Design the small gear that raises and lowers the arm carriage of a children's drawing robot by 11 mm. It sits on a motor shaft 5 mm in diameter with two flats 3 mm apart, which run from 4 to 10 mm in front of the motor's face, and a fixed rib stands at 10.5 mm; it drives a nylon rack 5 mm wide, from 4.2 to 9.2 mm in front of the motor's face, with teeth of module 0.8 and 20°, whose pitch line is 6.64 mm from the shaft's axis. The motor gives up to 29.4 mN·m, the gear has to run quietly beside a child, and 100,000 are needed a year.

With the pitch line 6.64 mm away, 16 teeth fit: their pitch radius is 6.4 mm, and a profile shift of 0.3 modules makes up the other 0.24 mm. Without any shift, 16 teeth would be slightly undercut at the root. This shift makes them thicker there.

I mould it in acetal, which slides well on the nylon rack. The full torque is 29.4 / 6.4 = 4.6 N at the teeth, before their friction. Over the rack's 5 mm width that bends them with about 4.6 / (5 × 0.8 × 0.35) = 3.3 MPa, which is little for acetal.

The gear is 6 mm wide, as long as the flats, and so covers the rack with some to spare. Its bore is 0.08 mm tight on the shaft and needs no screw. If it creeps, the rib stops it after 0.5 mm. Two blind holes beside the flats core out the thick hub.

The part in FreeCAD (millimetres):

```python
"""Pinion. Involute teeth of 20 degrees; one tooth points along +x. Its end toward the motor is z = 0, 4 mm in front of the motor's face."""

import math
import FreeCAD as App
import Part
from FreeCAD import Vector

DRAFT = 0.6  # degrees, on the two blind holes; the shaft's bore is straight
LEAD_IN = 0.3
SHAFT_D = 5
SHAFT_FLATS = 3
PRESS = 0.08
MODULE = 0.8
TEETH = 16
SHIFT = 0.3
BACKLASH = 0.26
PINION_W = 6
PITCH_R = MODULE * TEETH / 2


def lean(height, angle=DRAFT):
    return abs(height) * math.tan(math.radians(angle))


def polar(r, angle):
    return Vector(r * math.cos(math.radians(angle)), r * math.sin(math.radians(angle)), 0)


def posts(places, root, tip, d, draft=DRAFT):
    """Round posts or cored holes, d across at the tip and wider by their draft toward the root."""
    return [
        Part.makeCone(d / 2 + lean(tip - root, draft), d / 2, abs(tip - root), Vector(x, y, root), Vector(0, 0, tip - root))
        for x, y in places
    ]


def flatted(d, flats, height):
    """A round bar with two flats, square to x."""
    bar = Part.makeCylinder(d / 2, height)
    return bar.common(Part.makeBox(flats, d + 1, height, Vector(-flats / 2, -(d + 1) / 2, 0)))


def motor_socket(play):
    return flatted(SHAFT_D + play, SHAFT_FLATS + play, PINION_W)


pressure = math.radians(20)
base, tip, root = PITCH_R * math.cos(pressure), PITCH_R + MODULE * (1 + SHIFT), PITCH_R - MODULE * (1.25 - SHIFT)
# the ratio is held to 1, so that rounding cannot upset acos at the base circle
involute = lambda r: math.tan(math.acos(min(1, base / r))) - math.acos(min(1, base / r))
thickness = MODULE * (math.pi / 2 + 2 * SHIFT * math.tan(pressure)) - BACKLASH / 2
half = lambda r: math.degrees(thickness / (2 * PITCH_R) + involute(PITCH_R) - involute(r))
radii = [base + (tip - base) * k / 4 for k in range(5)]

points = [[polar(r, side * half(r)) for r in radii] for side in (-1, 1)]
flanks = []
for flank_points in points:
    curve = Part.BSplineCurve()
    curve.interpolate(flank_points)
    flanks.append(curve.toShape())
tip_line = Part.LineSegment(points[0][-1], points[1][-1]).toShape()
foot = Part.makePolygon([
    points[1][0],
    polar(root - 0.2, half(base) + 1.5),
    polar(root - 0.2, -half(base) - 1.5),
    points[0][0],
])
outline = Part.Wire([flanks[0], tip_line, flanks[1]] + foot.Edges)
tooth = Part.Face(outline).extrude(Vector(0, 0, PINION_W))

teeth = [tooth.rotated(Vector(0, 0, 0), Vector(0, 0, 1), k * 360 / TEETH) for k in range(TEETH)]
pinion = Part.makeCylinder(root, PINION_W).multiFuse(teeth).removeSplitter()
pinion = pinion.cut(motor_socket(-PRESS))
mouth = [e for e in pinion.Edges if abs(e.CenterOfMass.z) < 0.01 and e.CenterOfMass.Length < SHAFT_D / 2]
pinion = pinion.makeChamfer(LEAD_IN, mouth)
for hole in posts([(-3.5, 0), (3.5, 0)], 0, PINION_W - 1.3, 1.5):
    pinion = pinion.cut(hole)

result = pinion
Part.show(result)
```
